Design the soft finger of an air-worked gripper; 1,500 are needed a year. Three stand at 120° round the axis. Datum: the gripper's axis and the flat manifold face that closes the finger's root.
- Air: +100 kPa closes it and -60 kPa opens it. Nothing else drives it.
- Work: round, 20 to 50 mm across, typically 40, held about 47.5 mm below the datum. Press with about 4 N there on 40 mm work. The work is dry plastic and must not be marked.
- Root: held in a metal window whose front is 14.35 mm from the axis and about 28 mm wide, narrowing to about 22 mm with R5 corners at the back, at 27.15 mm, and 9.5 mm deep. At its top is a pocket 2.5 mm deep, reaching about 3 mm beyond the neck. The joint must seal in both directions.
- A stiff insert, 8.5 x 20 mm and 8 deep with a rim 0.9 mm wide and 1.5 mm high at its top, supports the root from inside, 17 to 25.5 mm from the axis.
- Lowest point: 65 mm below the datum.
- Life: three million cycles.

With air as the only drive, the wall itself must be hinge and return spring. I mould the finger in one piece from 60 Shore A silicone. A glued seam would cross the part that flexes.

The back has four pleats, 6.8 mm deep at 9.6 mm pitch, which unfold under pressure. The gripping wall is 3 mm thick and hardly stretches, so the finger curls toward the work. The valleys are 2 mm thick.

It leans outward by 8°. The relaxed pads then stand on a circle of about 38 mm, so on 40 mm work the pressure becomes force: an estimated 0.15 N m, or 4 N at 38 mm below the window.

The air room's corners are R3.5 at the gripping wall and R2.5 at the back, so tears have no notch to start from. The tip is solid. Nine ribs, 0.4 mm high, cover the gripping zone.

The root flange is 2.5 mm thick, the full depth of the pocket. A 0.7 mm bead on top makes the seal.

The pleated core is undercut, so air swells the finger off it. The life is still to be tested.

The part in CadQuery (millimetres):

```python
"""Finger."""

from math import cos, radians, sin
import cadquery as cq

RING_H, STEP_H = 6, 3.5
POCKET_DEPTH = 2.5
GRIP_X, KNEE_DROP, FINGER_L, LEAN = 14.5, 14, 58.5, 8
GRIP_WALL, TIP_WALL, WALL_EDGE, TIP_EDGE = 3, 2.2, 1, 0.8
ROOT_HALF, TIP_HALF, WALL_ROOT_HALF = 14, 11, 12.5
NECK_DEPTH, NECK_BACK_HALF, NECK_CORNERS = 12.5, 11, (1, 5)
NECK_L = RING_H + STEP_H
RIM_W, BEAD_W, BEAD_H, BEAD_EDGE = 2.5, 1.4, 0.7, 0.6  # root flange and its sealing bead, squeezed by 22%
THROAT_WALLS = (2.5, 1.5)  # front and back, held between the metal window and the insert
THROAT_L, THROAT_HALF, THROAT_CORNER, THROAT_BLEND = 8.5, 10, 3, 2
PAD_WALL, SKIN = 3, 2  # behind the gripping face; in the pleats' valleys and sides
ROOM_CORNERS = (2.5, 3.5)  # of the air room, at the back and at the gripping wall: no notch for a tear to start from
FIRST_PLEAT, PLEAT_PITCH, PLEAT_COUNT = 1.8, 9.6, 4
VALLEY, PLEAT_H, PLEAT_CORNER = 12.6, 6.8, 3.6  # VALLEY: from the gripping face
VALLEY_INSETS, CREST_INSETS = (2.4, 3.4), (1.2, 1.4)  # from the gripping wall's edge, beside the wall and at the back
PLEAT_OUTSIDE = ((PLEAT_PITCH / 2, 0), (3.7, 0.3), (3.1, 1.5), (2.7, 2.8), (2.3, 4.1), (1.9, 5.3), (1.2, 6.4), (0, PLEAT_H))
PLEAT_INSIDE = ((PLEAT_PITCH / 2, 0), (3.3, 0.3), (2.1, 1.1), (1.5, 2.3), (1.2, 3.6), (1.05, 4.8), (0.75, 5.7), (0, 6.1))
NECK_ROWS = ((8.4, -0.6), (7.2, -0.5), (6, -0.25), (PLEAT_PITCH / 2, 0))  # the first pleat's run-out inside the neck
TIP_ROWS = (
    (37.7, 12.4, 2.2, 3.1, 3.6), (39.4, 11.5, 2, 2.7, 3.6), (40.5, 9.8, 1.7, 2.3, 3.4), (41.3, 8.1, 1.5, 2, 3),
    (42.1, 6.4, 1.3, 1.7, 2.6), (43, 4.8, 1.2, 1.4, 2), (43.8, 3.3, 1.2, 1.3, 1.4), (44.4, 1.9, 1.2, 1.2, 0.7))
ROOM_END, ROOM_END_BLEND = 38.8, 2  # where the air room ends in the solid tip, below the knee
ROOM_RUN_OUT = (0.8, 0.2)  # its last plain sections, above that blend
RIB_R, RIB_H, RIB_W, RIB_PITCH, FIRST_RIB, RIB_COUNT = 0.6, 0.4, 18, 2.5, 22.5, 9  # grip ribs, their section
WALL_L = (FINGER_L - KNEE_DROP) / cos(radians(LEAN))
INSERT_RIM_W = 1
INSERT_RIM_H = 1.5


def trapezoid(front, front_half, back, back_half, back_corner, front_corner=0):
    """A wire on XY, symmetric about X, with rounded corners."""
    points = [(front, -front_half), (back, -back_half), (back, back_half), (front, front_half)]
    face = cq.Face.makeFromWires(cq.Wire.makePolygon([cq.Vector(x, y) for x, y in points], close=True))
    face = face.fillet2D(back_corner, sorted(face.Vertices(), key=lambda v: v.X)[-2:])
    if front_corner:
        face = face.fillet2D(front_corner, sorted(face.Vertices(), key=lambda v: v.X)[:2])
    return face.outerWire()


def neck_outline(grow=0):
    """The finger's section where it passes through the metal window."""
    outline = trapezoid(GRIP_X, ROOT_HALF, GRIP_X + NECK_DEPTH, NECK_BACK_HALF, NECK_CORNERS[1], NECK_CORNERS[0])
    if grow:
        outline = outline.offset2D(grow, "arc")[0]
    return cq.Workplane("XY").add(outline).toPending()


def throat_outline(grow=0):
    """The opening in the finger's neck."""
    front, back = GRIP_X + THROAT_WALLS[0] - grow, GRIP_X + NECK_DEPTH - THROAT_WALLS[1] + grow
    half, corner = THROAT_HALF + grow, THROAT_CORNER + grow
    return cq.Workplane("XY").add(trapezoid(front, half, back, half, corner, corner)).toPending()


def station(s, tilt=LEAN):
    """A plane across the finger, s below the knee along the gripping face, with its outer side tilted up."""
    lean = radians(LEAN if s > 0 else 0)
    origin = (GRIP_X + s * sin(lean), 0, -KNEE_DROP - s * cos(lean))
    return cq.Plane(
        origin=origin,
        xDir=(cos(radians(tilt)), 0, sin(radians(tilt))),
        normal=(-sin(radians(tilt)), 0, cos(radians(tilt))),
    )


def wall_half(s):
    return ROOT_HALF + (TIP_HALF - ROOT_HALF) * max(s, 0) / WALL_L


def wall_section(s, thickness, half):
    return trapezoid(0, half, thickness, half, WALL_EDGE, WALL_EDGE).moved(station(s, 0).location)


def back_section(s, front, depth, front_inset, back_inset, back_corner, front_corner=0):
    front_half, back_half = wall_half(s) - front_inset, wall_half(s) - back_inset
    section = trapezoid(front, front_half, depth, back_half, back_corner, front_corner)
    return section.moved(station(s).location)


def pleat_sections(half_pleat, front, wall, *corners):
    """Sections through the pleats; wall is 0 for the outside, and the skin for the air room."""
    pleat = [(-d, h) for d, h in half_pleat[1:]] + list(half_pleat[-2::-1])
    rows = [(FIRST_PLEAT - d, h) for d, h in NECK_ROWS]
    rows += [(FIRST_PLEAT + k * PLEAT_PITCH + d, h) for k in range(PLEAT_COUNT) for d, h in pleat]
    sections = []
    for s, height in rows:
        rise = max(height, 0) / PLEAT_H
        shares = (rise**2, rise * (2 - rise))  # a pleat is a lozenge from the side: thin at the wall, full at the back
        insets = [valley + (crest - valley) * share + wall for valley, crest, share in zip(VALLEY_INSETS, CREST_INSETS, shares)]
        sections.append(back_section(s, front, VALLEY + height - wall, *insets, *corners))
    return sections


def finger_outside():
    # Gripping wall
    wall = cq.Solid.makeLoft(
        [
            wall_section(NECK_L - KNEE_DROP - 1, GRIP_WALL, WALL_ROOT_HALF),
            wall_section(0, GRIP_WALL, ROOT_HALF),
            wall_section(WALL_L, TIP_WALL, TIP_HALF),
        ],
        True,
    )
    finger = cq.Workplane(obj=wall).faces("<Z").edges().fillet(TIP_EDGE)
    # Pleated back and tip
    sections = pleat_sections(PLEAT_OUTSIDE, WALL_EDGE, 0, PLEAT_CORNER)
    sections += [back_section(s, WALL_EDGE, *row) for s, *row in TIP_ROWS]
    finger = finger.union(cq.Workplane(obj=cq.Solid.makeLoft(sections)))
    # Neck, root flange and sealing bead
    bead = (
        neck_outline((RIM_W + BEAD_W) / 2)
        .extrude(BEAD_H)
        .cut(neck_outline((RIM_W - BEAD_W) / 2).extrude(BEAD_H))
        .faces(">Z")
        .edges()
        .fillet(BEAD_EDGE)
    )
    finger = (
        finger.union(neck_outline().extrude(-NECK_L))
        .union(neck_outline(RIM_W).extrude(-POCKET_DEPTH))
        .union(bead)
    )
    # Grip ribs
    centres = [station(FIRST_RIB + k * RIB_PITCH).toWorldCoords((RIB_R - RIB_H, 0, 0)) for k in range(RIB_COUNT)]
    ribs = cq.Workplane("XZ").pushPoints([(c.x, c.z) for c in centres]).circle(RIB_R).extrude(RIB_W / 2, both=True)
    return finger.union(ribs)


def finger_room():
    """The air room, which the mould's core forms."""
    run_out = [ROOM_END - ROOM_END_BLEND - rise for rise in ROOM_RUN_OUT]
    sections = pleat_sections(PLEAT_INSIDE, PAD_WALL, SKIN, *ROOM_CORNERS)
    sections += [back_section(s, PAD_WALL, VALLEY - SKIN, *[inset + SKIN for inset in VALLEY_INSETS], *ROOM_CORNERS) for s in run_out]
    end = (
        cq.Workplane(station(run_out[-1]))
        .add(sections[-1])
        .toPending()
        .extrude(run_out[-1] - ROOM_END)
        .faces("<Z")
        .edges()
        .fillet(ROOM_END_BLEND)
    )
    return (
        throat_outline()
        .extrude(-THROAT_L)
        .faces("<Z")
        .edges()
        .fillet(THROAT_BLEND)
        .union(cq.Workplane(obj=cq.Solid.makeLoft(sections)))
        .union(end)
        .union(throat_outline(INSERT_RIM_W).extrude(-INSERT_RIM_H))
    )


result = finger_outside().cut(finger_room())
```
